We need the fixed half of a spectacle hinge, 200,000 a year, half for left frames and half for right. All sizes are from the vertical pivot axis, at mid-height of the joint.

It is held in the plastic end piece of the frame, whose rear face lies 1.9 mm ahead of the axis, 5.7 mm high, from 2.7 mm inboard to 4.6 mm outboard. The temple butts on that face from 1.85 mm outboard, so keep clear there. On the other side it enters the temple's fork: a slot 1.42 mm high between knuckles of 1.4 mm radius. A screw with a nylon-coated shank, 1.53 mm across, passes through and should turn with some friction.

A hand on the temple pulls the joint rearward with 27 N, or bends it up or down with 125 N·mm. Expect sweat.

The bending load decides the material. The slot allows an eye 1.4 mm thick, and 2.8 mm of width matches the knuckles. That gives 125 / 0.915 = 137 MPa at its root, so it has to be metal. I choose stainless steel 420, which yields near 350 MPa even unhardened. Beside the hole only 1.3 mm of the width is left: if the whole moment reached that section, it would see 125 / 0.425 = 294 MPa. The 27 N pull adds only about 15 MPa there, so even the unhardened steel holds, though with little to spare.

At this number metal injection moulding makes the whole shape, with a core pin for the 1.5 mm bore; the coated shank is 0.03 mm tight in it, and the eye has 0.02 mm of play in the slot. Sintering scatters such small sizes by some 0.03 mm, which would use up either fit. So the eye is moulded at 1.45 mm and coined to 1.39-1.40 mm thick, and then the bore, moulded 0.05 mm small, is reamed to 1.50-1.51 mm, both while the steel is soft. Soft 420 rusts readily in sweat, so the sized piece is then hardened, tempered low and passivated. The eye has 0.15 mm lead-in chamfers for the fork and 0.25 mm fillets at its root.

Ahead of the eye is a plate 3.6 x 4 mm and 0.8 mm thick, ending 1.4 mm outboard, clear of the temple. A dovetail anchor flares from 1.2 to 2.4 mm over 2.2 mm, so the plastic holds it by shape. Everything is symmetrical about mid-height: turned over, the same piece fits the other side.

The part in CadQuery (millimetres):

```python
"""Front hinge."""

import cadquery as cq

KNUCKLE_R = 1.4
EYE_T, EYE_ROOT_R, LEAD_IN = 1.4, 0.25, 0.15
PLATE_IN, PLATE_Y, PLATE_H, PLATE_T = -2.2, 1.65, 4, 0.8
FRONT_ANCHOR = (1.2, 2.4, 2.2)
ANCHOR_H = 2.4
SCREW_HOLE = 1.5


def anchor(neck, flare, length):
    """The dovetail by which the plastic holds a hinge half."""
    return [(-neck / 2, 0), (neck / 2, 0), (flare / 2, length), (-flare / 2, length)]


def make_front_hinge(bored=True):
    """One eye on a base plate; turned over, it serves the other side."""
    hinge = (  # eye
        cq.Workplane("XY")
        .moveTo(-KNUCKLE_R, PLATE_Y)
        .lineTo(-KNUCKLE_R, 0)
        .threePointArc((0, -KNUCKLE_R), (KNUCKLE_R, 0))
        .lineTo(KNUCKLE_R, PLATE_Y)
        .close()
        .extrude(EYE_T / 2, both=True)
        .faces("|Z")
        .edges("%CIRCLE")
        .chamfer(LEAD_IN)
    )
    plate = cq.Workplane("XY", origin=(PLATE_IN, PLATE_Y, 0)).box(  # base plate
        KNUCKLE_R - PLATE_IN, PLATE_T, PLATE_H, centered=(False, False, True)
    )
    hinge = (
        hinge.union(plate)
        .edges("|X")
        .filter(lambda e: abs(e.Center().z) < EYE_T)
        .fillet(EYE_ROOT_R)
    )
    dovetail = (
        cq.Workplane("XY", origin=(0, PLATE_Y + PLATE_T, 0))
        .polyline(anchor(*FRONT_ANCHOR))
        .close()
        .extrude(ANCHOR_H / 2, both=True)
    )
    hinge = hinge.union(dovetail)
    if bored:
        hinge = hinge.cut(cq.Workplane("XY").circle(SCREW_HOLE / 2).extrude(EYE_T, both=True))
    return hinge


result = make_front_hinge()
```
